All earth contacts of a CEE 7/7 plug, for German and French sockets, in 30,000 plugs a year. Zero is the middle of the plug's face, z rearward.

German sockets touch the plug at two opposite sides, on faces 33 mm apart along y. French sockets have an earth pin of 4.8 mm that enters at y = -10 and must be gripped. The live pins, 4.8 mm across, stand at x = ±9.5.

The plastic carrier has a recess 0.8 deep and 5 wide across its face, widening to 9 round the French pin's entry, and side grooves 4.6 wide at the front that narrow rearward. Behind the French pin's entry is a pocket 11.8 x 5 mm, 13.5 deep. The carrier ends at z = 21; just behind, a 2.5 mm² earth core is joined on one side, and soft plastic is moulded round the other.

Current flows only in a fault, until the house's breaker opens. The contacts must survive years of plugging.

Three contact points could be three parts with joints between them. One strip needs none between them. It is 0.8 mm brass, which springs, conducts and can be welded to the core. A progressive die cuts it and bends the sides, a multi-slide the leaves; nickel plating follows.

The strip is 4 mm wide and bent into a U, 33 mm over its legs. Across the face it lies flush in the recess, 5.1 mm from each live pin. The bends are 1 mm inside, no tighter than the sheet.

At y = -10 it widens to an 8 mm eye with a 5.1 mm hole, which lets the French pin through freely. Two leaves behind it do the gripping: they lean in to a gap of 4.2 mm, so the 4.8 mm pin opens each by 0.3, then flare again. Their force is to be tested.

The legs end at z = 24.5, which leaves 3.5 mm behind the carrier for the weld. The other leg has a 1.6 mm hole there that the soft plastic fills.

CAD program (CadQuery, mm):

```python
"""Earth strip."""

from math import cos, radians, sin, tan
import cadquery as cq

EARTH_SPAN = 33
FRENCH_Y = -10
STRIP_W, STRIP_T, STRIP_L, STRIP_BEND, STRIP_EYE, EYE_HOLE = 4, 0.8, 24.5, 1, 8, 5.1
STRIP_KEY_Z = 22.5
STRIP_KEY_D = 1.6
LEAF_L, LEAF_TIP, LEAF_LEAN, LEAF_GAP = 10, 2.5, 18, 4.2  # two leaves behind the eye grip the French earth pin of 4.8
LEAF_KNEE = (LEAF_GAP + STRIP_T) / 2 - (STRIP_BEND + STRIP_T / 2) * (1 / cos(radians(LEAF_LEAN)) - 1)
LEAF_ROOT = LEAF_KNEE + LEAF_L * sin(radians(LEAF_LEAN))


def strip_plan():
    plan = cq.Workplane("XY").rect(STRIP_W, 50).extrude(STRIP_L)
    eye = cq.Workplane("XY").center(0, FRENCH_Y).circle(STRIP_EYE / 2).extrude(STRIP_L)
    return plan.union(eye)


def leaf_edge(point):
    """The edge across the leaf at a point (x, z) of its profile."""
    return cq.selectors.NearestToPointSelector((point[0], FRENCH_Y, point[1]))


t = STRIP_T
inside = (
    cq.Workplane("XY", origin=(0, 0, t))
    .box(3 * STRIP_EYE, EARTH_SPAN - 2 * t, 40, centered=(True, True, False))
    .edges("|X and <Z")
    .fillet(STRIP_BEND)
)
strip = (
    cq.Workplane("XY")
    .box(2 * STRIP_EYE, EARTH_SPAN, STRIP_L, centered=(True, True, False))
    .edges("|X and <Z")
    .fillet(STRIP_BEND + t)
    .cut(inside)
    .intersect(strip_plan())
)
key = (
    cq.Workplane("XZ", origin=(0, -EARTH_SPAN / 2, STRIP_KEY_Z))
    .circle(STRIP_KEY_D / 2)
    .extrude(2 * t, both=True)
)
strip = strip.cut(key)

# the leaves lean in to a knee and flare again
lean = radians(LEAF_LEAN)
knee_z = t / 2 + LEAF_L * cos(lean)
tip_x, tip_z = LEAF_KNEE + LEAF_TIP * sin(lean), knee_z + LEAF_TIP * cos(lean)
side = t / 2 / cos(lean)  # half the thickness, measured level
root_out = (LEAF_ROOT + t / 2 * tan(lean) + side, 0)
root_in = (LEAF_ROOT - t / 2 * tan(lean) - side, t)
knee_out = (LEAF_KNEE + side, knee_z)
knee_in = (LEAF_KNEE - side, knee_z)
tip_out = (tip_x + t / 2 * cos(lean), tip_z - t / 2 * sin(lean))
tip_in = (tip_x - t / 2 * cos(lean), tip_z + t / 2 * sin(lean))
leaf = (
    cq.Workplane("XZ", origin=(0, FRENCH_Y, 0))
    .polyline([(0, 0), root_out, knee_out, tip_out, tip_in, knee_in, root_in, (0, t)])
    .close()
    .extrude(STRIP_W / 2, both=True)
)
leaf = leaf.edges("|Y").edges(leaf_edge(root_in) + leaf_edge(knee_out)).fillet(STRIP_BEND)
leaf = leaf.edges("|Y").edges(leaf_edge(root_out) + leaf_edge(knee_in)).fillet(STRIP_BEND + t)
strip = strip.union(leaf).union(leaf.mirror("YZ"))

eye_hole = cq.Workplane("XY", origin=(0, FRENCH_Y, 0)).circle(EYE_HOLE / 2).extrude(t)
result = strip.cut(eye_hole)
```
